In each pole of a 1600 A circuit breaker, two moving tips touch first and part last, so that the arc burns there and not on the silver contacts. Design the fixed piece that they strike.

It sits on the front face of a copper bar. Measure from the upper edge of the silver contact below it, on the pole's centre line. The two tips are each 4.76 mm wide, centred at ±2.8 mm, with crowned faces. They first touch about 10 mm above the datum, roll down toward 8 mm, and rock off again once the silver contacts bear. Their touching plane lies 2.5 mm in front of the bar. A steel strip that leads the arc away begins 14.5 mm above the datum.

Each tip presses with up to about 23 N. The pair may close on 121 kA peak and break 55 kA. We build 10,000 breakers a year, with three poles each.

The arc would erode silver or copper quickly, so the pad is tungsten-copper: tungsten resists the arc and copper carries the current. The alloy is made by sintering, and a plain block suits that. It is brazed to the bar over its whole back, which also carries the heat away.

The touching plane fixes the thickness at 2.5 mm. The two tips together span 10.4 mm; a width of 16 mm leaves 2.8 mm on each side for sideways play and for the arc's root.

The height is 13 mm. With 1 mm left above the silver contact, the pad covers 1 to 14 mm from the datum. The touching line wanders between 10 and 8 mm, so it stays 4 mm or more from either edge. The arc then has only 0.5 mm to cross to the steel strip. The face is flat, because the tips bring the crown.

The part in FreeCAD (millimetres):

```python
"""Arcing pad. The origin is in the middle of its back, 7.5 mm above the brief's datum; the tips strike it from -Y.
ARCING_PAD_Z counts from the bottom of the breaker's case, where the datum lies at 174."""

import FreeCAD as App
import Part
from FreeCAD import Vector

ARCING_PAD_Z = (175, 188)
ARCING_PAD_W = 16
FIXED_PAD_T = 2.5

width = ARCING_PAD_W
zs = ARCING_PAD_Z
height = zs[1] - zs[0]

result = Part.makeBox(width, FIXED_PAD_T, height, Vector(-width / 2, -FIXED_PAD_T, -height / 2))
Part.show(result)
```
